Requirements for the shaft of a 52 W brushed motor. Datum: the front face of the armature core; positive to the rear.
- Core: bore 9 H7, 0 to +40, pressed on from the rear.
- Commutator: bore 8 H7, +46 to +61.5, pressed on after the core.
- Winding heads: 6 mm long at both ends of the core, with a 12 mm bore.
- Ball bearings, 6 mm bore: front -19.5 to -13.5, fixed; rear +67 to +73, free to slide under a 14 N preload.
- Pinion: bore 3 H6, -29.7 to -19.5, pressed on against the front bearing.
- Motion: 4,500 rpm, up to 0.34 Nm.
- The core runs with a 0.5 mm air gap, so all seats must be true to each other.
- 300 a year.

Everything slides on from one end or the other, so the diameters step down both ways from a single collar. It is 11 mm across, which stops the core and still fits inside the 12 mm winding head.

The core would be hard to press over its full 40 mm. Only the first 15 mm behind the collar is tight, at 9.022; the rest is 8.98, and the core slides over it freely. The commutator has its own seat of 8.022 and stops on the step at +46. The front bearing seat is 6.005, for a light press, and the rear one 5.99, so that the preload can move the ring.

The weakest section is the 3.014 mm pinion seat. At 0.34 Nm it sees 63 MPa in torsion, which is light work for 42CrMo4. The shaft is turned with stock, and then every seat is ground on the same two centres, which keeps them true to each other. The pinion end is itself a seat to be ground and can't be gripped, so a centre in the tail alone would leave it with nothing to run on. It has its own centre, at 60° and 1.7 mm across, which fits inside the chamfer of the 3.014 mm seat. The tail's size of 2.5 mm would cut into that chamfer, as the end face is only 2.4 mm across. A dog on the plain 8 mm length behind the front bearing, driven from the pinion end, then turns the shaft while the three rear seats are ground. For the two front seats the shaft is turned end for end, with the dog on the plain 7.98 mm length behind the commutator.

CAD program (FreeCAD, mm):

```python
"""Rotor shaft. The core slides on until its last 15 mm and stops on the collar; the commutator stops on the next step.

The datum, the core's front face, is at z = 90, and z rises to the rear.
"""

import math
import FreeCAD as App
import Part
from FreeCAD import Vector

JOURNAL_PRESS = 0.005  # k5
ARMATURE_PRESS = 0.022  # H7/r5; core and commutator, each on a ground seat about 15 long
PINION_PRESS = 0.014  # both faces ground, the bore to H6
SLIP, TURNED_SLIP = 0.01, 0.02  # on ground and on turned shafts
EDGE = 0.3
ROTOR_BEARING = (6, 19, 6)  # 626
BAND_FRONT = 70.5
SHEET_THIN = 0.5  # thrust washer between the two gear stages
FLANGE_BACK = 35
SPIGOT_L = 2
GEAR_W = 8
GEAR_FLOAT = 0.2
PIN_COLLAR_L = 1
CARRIER_T = 5
PINION_BORE = 3
JOURNAL_BACK = FLANGE_BACK + SPIGOT_L
OUTPUT_COLLAR_L = 1.7
OUTPUT_HEAD_Z = JOURNAL_BACK + OUTPUT_COLLAR_L
SECOND_PLANET_Z = OUTPUT_HEAD_Z + CARRIER_T + PIN_COLLAR_L + GEAR_FLOAT
CARRIER_Z = SECOND_PLANET_Z + GEAR_W + GEAR_FLOAT + SHEET_THIN
FIRST_PLANET_Z = CARRIER_Z + CARRIER_T + PIN_COLLAR_L + GEAR_FLOAT
PINION_Z = FIRST_PLANET_Z + 0.5  # clear of the next gear ahead, which floats
ROTOR_D, ROTOR_COLLAR_D, ROTOR_COLLAR_L = 8, 11, 4
ROTOR_FRONT, ROTOR_BACK = BAND_FRONT + ROTOR_BEARING[2], 157  # the bearings' shoulders
ROTOR_EDGE, CENTRE_D, CENTRE_ANGLE = 0.2, 2.5, 60
PINION_CENTRE_D = 1.7  # inside the chamfer of the pinion's seat; all seats are ground between this centre and the tail's
CORE_BORE = 9
CORE_Z = 90
CORE_L = 40
CORE_SEAT_L = 15
COIL_HEAD_L = 6
COMMUTATOR_L = 15.5
COMMUTATOR_Z = CORE_Z + CORE_L + COIL_HEAD_L


def rotor_steps():
    """(diameter, from, to, lead-in) from the collar toward the pinion, and from the collar toward the tail."""
    collar, seat_end, commutator_end = CORE_Z - ROTOR_COLLAR_L, CORE_Z + CORE_SEAT_L, COMMUTATOR_Z + COMMUTATOR_L
    front = [(ROTOR_D, collar, ROTOR_FRONT, EDGE),
             (ROTOR_BEARING[0] + JOURNAL_PRESS, ROTOR_FRONT, BAND_FRONT, EDGE),
             (PINION_BORE + PINION_PRESS, BAND_FRONT, PINION_Z, EDGE)]
    rear = [(CORE_BORE + ARMATURE_PRESS, CORE_Z, seat_end, 0),
            (CORE_BORE - TURNED_SLIP, seat_end, COMMUTATOR_Z, ROTOR_EDGE),
            (ROTOR_D + ARMATURE_PRESS, COMMUTATOR_Z, commutator_end, 0),
            (ROTOR_D - TURNED_SLIP, commutator_end, ROTOR_BACK, EDGE),
            (ROTOR_BEARING[0] - SLIP, ROTOR_BACK, ROTOR_BACK + ROTOR_BEARING[2], EDGE)]
    return front, rear


def outline(steps, centre_d):
    """Half-profile points from the collar outward, ending at the tip of the centre hole."""
    points = []
    for d, start, end, lead in steps:
        way = 1 if end > start else -1
        points += [Vector(d / 2, 0, start), Vector(d / 2, 0, end - way * lead)]
        if lead:
            points.append(Vector(d / 2 - lead, 0, end))
    depth = centre_d / 2 / math.tan(math.radians(CENTRE_ANGLE / 2))
    return points + [Vector(centre_d / 2, 0, end), Vector(0, 0, end - way * depth)]


front, rear = rotor_steps()
collar = [Vector(ROTOR_COLLAR_D / 2, 0, CORE_Z - ROTOR_COLLAR_L), Vector(ROTOR_COLLAR_D / 2, 0, CORE_Z)]
points = outline(front, PINION_CENTRE_D)[::-1] + collar + outline(rear, CENTRE_D)
profile = Part.Face(Part.makePolygon(points + [points[0]]))

result = profile.revolve(Vector(0, 0, 0), Vector(0, 0, 1), 360)
Part.show(result)
```
